M10 bolts hold the long rails of a show ladder to its posts. Each bolt passes through a hollow aluminium post, which must not be squeezed flat. This part goes round the bolt inside the post.

- The post is 100 mm across, measured from its outer face, and drilled 16.5 mm right through.
- Outside lies a steel washer with a 10.5 mm hole; inside, the flat end of an aluminium rail.
- The bolt is tightened to 25 Nm.
- The joint must still clamp the post itself, without play.
- It is pushed in by hand on site, indoors.
- 120 a year.

At 25 Nm an M10 bolt pulls with about 25 / (0.2 x 0.010) = 12.5 kN. A sleeve of 16 mm outside and 11 mm inside slides into the hole and over the bolt with hand clearance. At its chamfered ends it still has 91 mm² of metal, so the stress is 137 MPa. Stainless 304 yields at about 205 MPa. The rail is the weaker side: it is hollow, and bears on only about 85 mm² of the sleeve's end, with 147 MPa. Its aluminium, 6063-T6, yields at about 170 MPa, so it holds too.

The length settles how the joint works. The sleeve is 0.3 mm shorter than its own post is wide: 99.7 mm for a post of 100 mm. The bolt first draws the post's walls together by that much, which takes out the play; then the sleeve stops it and carries the rest.

One length can't serve every post. An extruded profile of this size may stray by about 0.6 mm; in a post 99.4 mm wide a sleeve of 99.7 mm would stand out by 0.3 mm and leave the post loose. Sleeves cut for a post of 99.4 mm would let the bolts squeeze one of 100.6 mm by 1.5 mm. So the delivered posts are measured at their holes before the sleeves are made, and each post's sleeves are faced to 0.3 mm less than its own width and marked for it. The program takes that width as POST_WIDTH, and shows the sleeve for a post of 100 mm.

It is made from drawn tube: sawn, then faced to length on the lathe, with 0.3 mm chamfers outside so that it enters the hole easily.

The model, in FreeCAD:

```python
"""Crush sleeve. A solid of revolution about z from its (radius, z) profile.

z = 0 is the end at the rail, and z points to the post's outer face; both ends are alike.
"""

import FreeCAD as App
import Part
from FreeCAD import Vector

CLEAR = {3: 3.4, 4: 4.5, 5: 5.5, 6: 6.6, 8: 9, 10: 11, 12: 13.5}
POST_WIDTH = 100  # true size; for each post's sleeves, enter its own width as measured at its holes
FRAME_SCREW = 10
SQUEEZE = 0.3  # the bolt draws the hollow post together by this much; then the sleeve takes its preload
CRUSH_D = 16


def sleeve_profile(bore, outside, length, edge=0.3):
    return [(bore / 2, 0), (outside / 2 - edge, 0), (outside / 2, edge), (outside / 2, length - edge), (outside / 2 - edge, length), (bore / 2, length)]


CRUSH_SLEEVE = sleeve_profile(CLEAR[FRAME_SCREW], CRUSH_D, POST_WIDTH - SQUEEZE)
profile = CRUSH_SLEEVE

points = [Vector(r, 0, z) for r, z in profile]
face = Part.Face(Part.makePolygon(points + points[:1]))

result = face.revolve(Vector(0, 0, 0), Vector(0, 0, 1), 360)
Part.show(result)
```
